A robot's pedestal has four open sides, and a box-shaped cover closes them. This part is the larger of the box's two strips. Datum: the floor plate's upper face (z = 0) and the pedestal's vertical axis.

- The box is 320 mm square outside and fills z = 0 to 105.
- The pedestal's top plate lies at z = 87 to 105. Its edges stand at x = 158 and -155, and at y = ±156.5.
- Two M5 threads in the edge at x = 158, at y = ±120 and z = 95, hold the box.
- The second strip meets this one at y = -130 on the -x side and at x = 130 on the +y side, flush outside.
- The box is lifted by hand to reach the floor anchors.
- It carries no load; coolant mist reaches it.
- 400 a year.

The strip carries no load, so I take 2 mm DC01 sheet, which fills the space between the top plate's edge at 158 mm and the outside at 160 mm. It is cut by laser and bent three times, which gives two full sides and two 30 mm returns.

A box bent from one strip would close round the press brake's punch. Two strips stay open and are then butt-welded. With an outside corner radius of 11 mm, each seam lies 19 mm beyond its bend, on flat metal that can be ground flush.

The two 5.5 mm holes at z = 95 are in the side that rests on the top plate, so the screws don't pull the sheet in. The other sides keep 1.5 to 3 mm of play, and the box lifts freely. The upper edge is broken by 0.3 mm for the hands that lift it. The lower edge, which the fingers take once the box is off the floor plate, can cut them if it stays as the laser leaves it: it is broken by 0.3 mm too, inside and outside, before the box is coated. The second strip's lower edge needs the same 0.3 mm, which I ask of its designer. Powder coating follows welding, so that the seams are covered too.

CAD program (FreeCAD, mm):

```python
"""Front skirt. The yellow box is bent from two strips, which are welded together on its two far sides."""

import FreeCAD as App
import Part
from FreeCAD import Vector

SHEET_BREAK = 0.3
CLEARANCE = {2: 2.4, 2.5: 2.9, 3: 3.4, 4: 4.5, 5: 5.5, 6: 6.6, 8: 9, 10: 11, 12: 13.5}

BOX_W, BOX_H, BOX_R, BOX_T = 320, 105, 11, 2
BOX_SCREW, BOX_SCREW_Y, BOX_LAP = 5, 120, 30
TOP_T = 18


def rounded_box(width, radius):
    """A square block of the box's height, centred on the z axis, with round upright edges."""
    block = Part.makeBox(width, width, BOX_H, Vector(-width / 2, -width / 2, 0))
    upright = [e for e in block.Edges if abs(e.CenterOfMass.z - BOX_H / 2) < 0.01]
    return block.makeFillet(radius, upright)


def skirt_screws(x):
    return [Vector(x, y, BOX_H - TOP_T + 8) for y in (-BOX_SCREW_Y, BOX_SCREW_Y)]


seam = BOX_W / 2 - BOX_LAP
skirt = rounded_box(BOX_W, BOX_R).cut(rounded_box(BOX_W - 2 * BOX_T, BOX_R - BOX_T))
skirt = skirt.cut(Part.makeBox(BOX_W, BOX_W, BOX_H, Vector(seam - BOX_W, -seam, 0)))

levels = [e for e in skirt.Edges if abs(e.CenterOfMass.z - BOX_H / 2) > BOX_H / 2 - 0.01]
skirt = skirt.makeChamfer(SHEET_BREAK, [e for e in levels if e.Length > 2 * BOX_T])  # hands take the box by both edges

holes = [
    Part.makeCylinder(CLEARANCE[BOX_SCREW] / 2, BOX_T + 1, p + Vector(0.5, 0, 0), Vector(-1, 0, 0))
    for p in skirt_screws(BOX_W / 2)
]
result = skirt.cut(holes)
Part.show(result)
```
